Current induced in this conductor turns a 4 kW, two-pole motor, which should still reach 2,800 rpm at 13.2 N·m. It fills a laminated core 120 mm long, whose 20 closed slots run from 24 to 38.6 mm radius, 2.4 to 7 mm wide and twisted by 15°, and must join all of them at both ends; beyond the core's faces there are 39 mm free in front and 27 behind, round a shaft collar of Ø40 in front and Ø36 behind, and everything must pass through a Ø80 stator bore. The rotor is balanced after assembly and needs places for weights, the air round it is hot and enclosed, and 6,000 are made a year.

Twisted, closed slots can only be filled with melt, so the cage is die cast with the core as its insert. The casting order calls for a melt of 99.8% aluminium, of at least 59% IACS, but the parts list still names aluminium A380. Slip and heat follow the bars' resistance, and the ratings hold only with that melt. A380, at about 25% IACS, would more than double the slip at full load, from about 150 rpm to over 300, and the motor would miss 2,800 rpm. The parts list must be changed to the 99.8% melt before any cage is cast.

Each end ring carries 1/(2 sin 9°) = 3.2 times a bar's current. Its section of 320 mm² gives 100 mm² per bar current, against about 63 mm² in the bar itself.

The ring is a channel 22 mm long with 6 mm walls, which cast more evenly than a solid block. Ten blades cross the channel and stand out to 24.5 mm. They stir the air, and the pockets between them take the balancing weights. The Ø41 bore clears the shaft collar. Two opposite flats leave room to trim the gate.

The model, in build123d:

```python
"""Cage. Bars and end rings, cast into the core from 99.8% aluminium of 59% IACS or more, never A380. The shaft's axis is X, from front to back; the core's faces are at x = 165 and 285"""

import math
from functools import cache
from build123d import *

DIE_DRAFT = 1.5
CORE_X = 165
CORE_L = 120
STATOR_SLOTS = 24
SLOT_ANGLE = 360 / STATOR_SLOTS
ROTOR_SLOTS, ROTOR_SKEW = 20, SLOT_ANGLE
END_RING_L, END_RING_R, END_RING_BORE, GATE_FLAT = 22, 39.3, 41, 38.8
END_RING_WALL = 6  # leaves a channel section of 320 mm2
STIRRER_L = 24.5


def across(x):
    """The plane square to the shaft at a station; its own x and y are the model's y and z."""
    return Plane.YZ.offset(x)


def outline(points, plane=Plane.XY):
    """A closed sketch through (u, v) corners; a third number rounds that corner. On XY it is a half section (x, radius)."""
    with BuildSketch(plane) as sketch:
        Polygon(*[p[:2] for p in points], align=None)
        for u, v, radius in (p for p in points if len(p) == 3):
            fillet(sketch.vertices().sort_by_distance((u, v, 0))[0], radius)
    return sketch.sketch


def slope(angle):
    return math.tan(math.radians(angle))


CORE_ENDS = [Pos(CORE_X, 0, 0) * Rot(0, 0, 180), Pos(CORE_X + CORE_L, 0, 0)]  # x points away from the cores


def junction(builder):
    """The edges along which the last feature meets the body, front to back."""
    return sorted(builder.edges(Select.NEW), key=lambda edge: [round(v, 2) for v in edge.center()])


@cache
def rotor_bars():
    """What fills the closed, pear-shaped slots, skewed by one stator slot"""
    slot = outline([(24, -1.2, 1.1), (38.6, -3.5, 2.9), (38.6, 3.5, 2.9), (24, 1.2, 1.1)], across(CORE_X))
    bar = Solid.extrude_linear_with_rotation(slot.face(), (CORE_X, 0, 0), (CORE_L, 0, 0), ROTOR_SKEW)
    return [bar.rotate(Axis.X, 360 / ROTOR_SLOTS * k) for k in range(ROTOR_SLOTS)]


def end_ring():
    """Shorts the bars; the pockets between its stirring blades take the balancing weights. The core's face is x = 0"""
    bore, lean = END_RING_BORE / 2, END_RING_L * slope(DIE_DRAFT)
    inner, outer = bore + lean + END_RING_WALL, END_RING_R - lean - END_RING_WALL
    with BuildPart() as ring:
        revolve(outline([(0, bore), (0, END_RING_R), (END_RING_L, END_RING_R - lean, 1), (END_RING_L, outer, 1), (END_RING_WALL, outer - lean, 1.5),
                         (END_RING_WALL, inner + lean, 1.5), (END_RING_L, inner, 1), (END_RING_L, bore + lean, 1)]), Axis.X)
        for side in (-1, 1):  # flats where the gate is trimmed, in pairs for balance
            flat = [(0, GATE_FLAT), (END_RING_L, GATE_FLAT - 0.3), (END_RING_L, END_RING_R + 1), (0, END_RING_R + 1)]
            extrude(outline([(x, side * z) for x, z in flat], Plane.XZ), 10, both=True, mode=Mode.SUBTRACT)
        with BuildSketch(across(END_RING_WALL - 1)):
            with PolarLocations((bore + END_RING_R) / 2, ROTOR_SLOTS // 2):
                RectangleRounded(END_RING_R - bore - 4.5, 3.5, 0.9)
        extrude(amount=STIRRER_L - END_RING_WALL + 1, taper=2)
        fillet(junction(ring), 0.8)
    return ring.part


with BuildPart() as cage:
    add(rotor_bars())
    with Locations(*CORE_ENDS):
        add(end_ring())

result = cage.part
```
